Behind a draw-out circuit breaker, six live jaws sit in pockets of an insulating wall. A fixed screen closes the pockets' mouths except where the breaker's blades enter; a sliding shutter then covers those openings when the breaker is out.

x is from the middle pole, z up from the shelf, in mm.
- Blades: 60 by 15, at x -115, 0 and 115, z 105 and 220.
- The screen lies on four posts at x ±57.5, z 135 and 185, fastened by 4.2 mm screws. The shutter's back runs 3.2 mm ahead of the posts.
- Shut, the shutter is solid from 22.5 below each blade's centre to well above it, and must overlap the openings by at least 12.
- Jaw fingers start 9.8 above and below a blade's centre. A leaving blade can drag its jaw forward with about 110 N (16 contacts × 22.5 N × 0.3). Springs press each finger with 45 N, which the blade and the fixed terminal behind it share equally.
- A 6 mm coil spring at x -57.5 reaches up to z 104 and needs room in the screen's plane.
- 690 V, beside hot copper. Yearly: 20,000.

The screen has to insulate, stay flat beside hot bars and hold the jaws in. Compression-moulded glass polyester (SMC) does this; a thermoplastic could soften there and sag into the shutter.

It is a plain plate, 320 by 200 mm and 3 mm thick, which leaves the shutter 0.2 mm.

The six windows are 63 by 17 mm. A blade passes with 1.5 mm at each side and 1 mm above and below. A window's lower edge lies 8.5 mm under the blade's centre, so the shut shutter overlaps it by 22.5 - 8.5 = 14 mm. The windows' edges also stand in front of the fingers, which start at 9.8 mm, so none can slip out of its pocket. They are only a stop, for the plate is screwed down near its middle: 110 N from each of an outer pole's two jaws, 57.5 mm beyond the posts, would bow it by about 3 mm, into the shutter. What holds a jaw against a leaving blade is its own grip. Even at a friction of 0.1, the terminal holds it with 16 × 22.5 × 0.1 = 36 N and the springs with 16 × 45 × 0.1 = 72 N, together the blade's 108 N.

A slot 10 mm wide runs up from the bottom edge to z 107 and gives the coil spring 2 mm at each side. Four 4.5 mm holes take the screws.

CAD program (CadQuery, mm):

```python
"""Shutter screen, drawn lying flat: Y is the height above the shelf, and Z runs from the posts toward the shutter."""

import cadquery as cq

SIDES = (-1, 1)
POLE_PITCH = 115
POLES_X = (-POLE_PITCH, 0, POLE_PITCH)
WEB_X = POLE_PITCH / 2  # posts and spring, from the middle pole
BAR_W = 60
BAR_T = 15
LOWER_Z = 105
UPPER_Z = 220
SHUTTER_POSTS_Z = (135, 185)
SHUTTER_SPRING_X, SHUTTER_SPRING_L = -WEB_X, 66  # midway between two poles

ANGLE_TOP = 34
BARS_AT = [(x, z) for x in POLES_X for z in (LOWER_Z, UPPER_Z)]
POSTS_AT = [(s * WEB_X, z) for s in SIDES for z in SHUTTER_POSTS_Z]
THICKNESS = 3

bar_windows = (
    cq.Workplane("XY")
    .pushPoints(BARS_AT)
    .rect(BAR_W + 3, BAR_T + 2)
    .extrude(THICKNESS)
    .edges("|Z")
    .fillet(1)
)

spring_slot = (
    cq.Workplane("XY")
    .center(SHUTTER_SPRING_X, ANGLE_TOP)
    .rect(10, 2 * SHUTTER_SPRING_L + 14)
    .extrude(THICKNESS)
    .edges("|Z")
    .fillet(3)
)

screen = (
    cq.Workplane("XY")
    .center(0, (62 + 262) / 2)
    .rect(320, 200)
    .extrude(THICKNESS)
    .edges("|Z")
    .fillet(5)
    .cut(bar_windows)
    .cut(spring_slot)
    .faces(">Z")
    .workplane(origin=(0, 0, 0))
    .pushPoints(POSTS_AT)
    .hole(4.5)
)

result = screen
```
